We need 1,500 a year of the piece that ties a robot joint's output to the link it stands on, carrying 157 N·m, sealed against splash and undone from outside with a hex key. Heights count from the link's Ø120 face, which has a Ø112 recess 2.5 deep with eight M5 threads on Ø89 and, midway between two of them at radius 44.5, a 4 mm dowel standing 9 mm out of the recess floor. The joint's Ø101.9 output plate ends at 3 mm and has eight radial M4 threads at 7.6 mm, in line with the M5s, and a Ø53 boss through the middle; the housing that turns round it, Ø120 outside and Ø110 inside, starts at 12.2 mm, and a rubber band will lie in the gap over the screws.

Everything but the holes is round, so the ring is turned from 6061 bar and then drilled.

Its foot is 5.5 mm thick and fills the recess with 0.06 mm of radial play. Eight countersunk M5 screws hold it, the dowel passes through into the output plate, and an O-ring groove in the underside seals the link. A 2.9 mm lip at Ø120, 0.1 mm clear of the link's face, carries the link's outline up to the band.

The output plate plugs into a collar of Ø102 bore. Its wall is 3.6 mm: an M4 countersink takes 2.2 mm, and 1.4 mm is left under the head. The heads sink in, so the band lies flat on them. Countersinks that widened on for 1 mm beyond the collar would bite eight pockets, up to 0.9 mm deep, into the lip 4.6 mm below their axes. So the cones end at Ø9 and are cut with a tool no wider, which clears the lip by 0.1 mm. If the radial screws took all the torque, each would see 157 / (8 × 0.051) = 385 N.

The collar runs 2.5 mm into the turning housing with 0.4 mm of clearance, so splash that passes the band still meets a narrow gap.

The part in build123d (millimetres):

```python
"""Large seam ring. The link's Ø120 face lies at z = -78, and z points from it toward the joint."""

from types import SimpleNamespace
from build123d import *

CLEAR = {2: 2.4, 2.5: 2.9, 3: 3.4, 4: 4.5, 5: 5.5}
SUNK_HEAD = 2.24  # ISO 10642, in diameters
LEAD_IN = 0.5
PILOT_FIT = 0.06
RING_SCREWS = 8
RING_START = 180 / RING_SCREWS
DOWEL_D = 4
TUBE_FOOT = 1.5
PILLAR_R = 35.5
PILLAR_ANGLES = (42, 126, 234, 318)
LARGE = SimpleNamespace(
    name="Large", r=60, swell=1.5, wall=4, blend=65, branch=71, mount=-78, lip=3, gap=9.2,
    seat_r=61, room_r=57, rim_low=50, rim=57, rim_top=68, rim_r=63.5, top=90, top_r=57.5, cap_wall=2.5, stack_turn=0,
    cap_screw=3, cap_circle=51.5, cap_angles=(42, 146, 214, 318), cap_pillars=(70, 65, 65, 70),
    pilot=2.5, pilot_r=56, ring_bore=38, ring_circle=44.5, ring_screw=5, ring_length=14, plug_length=30, flange=11,
    ring_seal=52.6, flange_bore=39.5, core_floor=-25, tube_wall=3, output_screws=16, tube_screws=16, far_turn=0,
    plate_r=51, radial_length=12, spline_z=-65, boss_z=-81,
    size=25, screw=4, gear_r=55, gear_length=34, race=24, race_r=44, gear_circle=51, gear_screw_length=35,
    spline_r=42.5, spline=10, spline_circle=38.5, output_length=25, flex_r=31.3, seal_r=(33.6, 46.6),
    bearing="6807", shaft_r=17.5, bearing_r=23.5, wave_bore=14.5, back_plate=4, tube_r=11, tube_bore=9.5,
    stator_r=42.5, rotor_r=25.5, stack=22, end_turns=6, motor_wall=47, deck=17.2,
    preload=30, slip_spring=83, slip_strip=0.53, plug_way=8, steady_rise=8, bundle_r=2.6,
    rated=130, peak=157, speed=180)
SMALL = SimpleNamespace(
    name="Small", r=43, swell=1.2, wall=3.1, blend=52, branch=62.5, mount=-69, lip=2.5, gap=7,
    seat_r=43.5, room_r=40, rim_low=28, rim=32, rim_top=40, rim_r=46, top=62, top_r=41, cap_wall=2, stack_turn=11,
    cap_screw=2.5, cap_circle=PILLAR_R, cap_angles=PILLAR_ANGLES, cap_pillars=(22, 18, 18, 22),
    pilot=2, pilot_r=39, ring_bore=26, ring_circle=31, ring_screw=4, ring_length=12, plug_length=25, flange=9.5,
    ring_seal=36.1, flange_bore=27, core_floor=-41, tube_wall=2.3, output_screws=8, tube_screws=16, far_turn=180,
    plate_r=36, radial_length=10, spline_z=-58.5, boss_z=-72.5,
    size=17, screw=3, gear_r=40, gear_length=26.5, race=19, race_r=31.5, gear_circle=37, gear_screw_length=30,
    spline_r=30, spline=7.5, spline_circle=27, output_length=20, flex_r=21.6, seal_r=(23.6, 33.1),
    bearing="6805", shaft_r=12.5, bearing_r=18.5, wave_bore=10, back_plate=3, tube_r=8.5, tube_bore=7,
    stator_r=32.5, rotor_r=19.2, stack=12, end_turns=5, motor_wall=35.5, deck=2.2,
    preload=20, slip_spring=20, slip_strip=0.33, plug_way=6, steady_rise=0, bundle_r=1.9,
    rated=39, peak=54, speed=225)
BEARING_WIDTH = 7
SNAP = 1.5
END_FLOAT = 0.05
GROOVE_WIDTH = 1.587
GROOVE_DEPTH = 0.95
for S in (LARGE, SMALL):
    S.floor = S.mount + S.lip  # the output plate's seat in the seam ring
    S.front = S.floor + S.gap  # the housing's output end
    S.radial_z = S.floor + S.gap / 2
    S.collar_r = S.gear_r - 0.4
    S.tube_end = S.mount + TUBE_FOOT
    S.gear_back = S.spline_z + S.gear_length
    S.gear_seat = S.gear_back + S.back_plate
    S.bearing_z = (S.spline_z - 0.5 - BEARING_WIDTH, S.gear_back + 1 - BEARING_WIDTH)
    S.snap_z = S.bearing_z[1] - SNAP - END_FLOAT
    S.stack_z = S.gear_seat + 0.5 + S.end_turns
    S.motor_back = S.stack_z + S.stack + S.end_turns
    S.plug = S.plug_length - S.ring_length
DOWN = (Align.CENTER, Align.CENTER, Align.MAX)


def half_section(points):
    """The face that a round piece is revolved from; points are (radius, z)."""
    return Face(Wire.make_polygon([(r, 0, z) for r, z in points]))


def ring_section(inner, outer, low, high):
    return half_section([(inner, low), (outer, low), (outer, high), (inner, high)])


def circle_of(r, count, start=0, z=0):
    return [Rot(0, 0, start + 360 * k / count) * Pos(r, 0, z) for k in range(count)]


def radial(r, z, angle):
    """A place on a cylinder, with its z pointing outward."""
    return Rot(0, 0, angle) * Pos(r, 0, z) * Rot(0, 90, 0)


def radial_screws(r, z):
    return [radial(r, z, RING_START + 360 * k / RING_SCREWS) for k in range(RING_SCREWS)]


def drill(d, depth):
    Cylinder(d / 2, depth, align=DOWN, mode=Mode.SUBTRACT)


def countersink(d, depth, head_d=None):
    """Outside the face the cut runs on straight, as wide as its tool: Ø9 for M4, which clears the lip."""
    r, head = CLEAR[d] / 2, (head_d or SUNK_HEAD * d) / 2
    add(Solid.revolve(half_section([(0, -depth), (r, -depth), (r, r - head), (head + 0.02, 0.02), (head + 0.02, 1), (0, 1)]), 360, Axis.Z), rotation=(0, 0, 45), mode=Mode.SUBTRACT)


def seal_groove(r, z):
    """An O-ring's groove, from z upward."""
    revolve(ring_section(r - GROOVE_WIDTH / 2, r + GROOVE_WIDTH / 2, z, z + GROOVE_DEPTH), mode=Mode.SUBTRACT)


def dowel_place(S):
    return Pos(0, S.ring_circle, 0)


def ring_foot(S, edge):
    """The side of a ring that lies in a link's pilot recess, from the bore out to the visible edge."""
    low, r = S.mount - S.pilot, S.pilot_r - PILOT_FIT
    return [(S.ring_bore, low), (r - LEAD_IN, low), (r, low + LEAD_IN), (r, S.mount + 0.1), (S.r, S.mount + 0.1), (S.r, edge)]


def seam_ring_profile(S):
    top = S.front + 2.5
    return ring_foot(S, S.floor) + [(S.collar_r, S.floor), (S.collar_r, top), (S.plate_r + LEAD_IN, top), (S.plate_r, top - LEAD_IN), (S.plate_r, S.floor), (S.ring_bore, S.floor)]


L = LARGE
S = L

with BuildPart() as ring:
    revolve(half_section(seam_ring_profile(S)))
    seal_groove(S.ring_seal, S.mount - S.pilot)
    with Locations(*circle_of(S.ring_circle, RING_SCREWS, RING_START, S.floor)):
        countersink(S.ring_screw, S.lip + S.pilot)
    with Locations(dowel_place(S) * Pos(0, 0, S.floor)):
        drill(DOWEL_D + 0.1, S.lip + S.pilot)
    with Locations(*radial_screws(S.collar_r, S.radial_z)):
        countersink(S.screw, 5)

result = ring.part
```
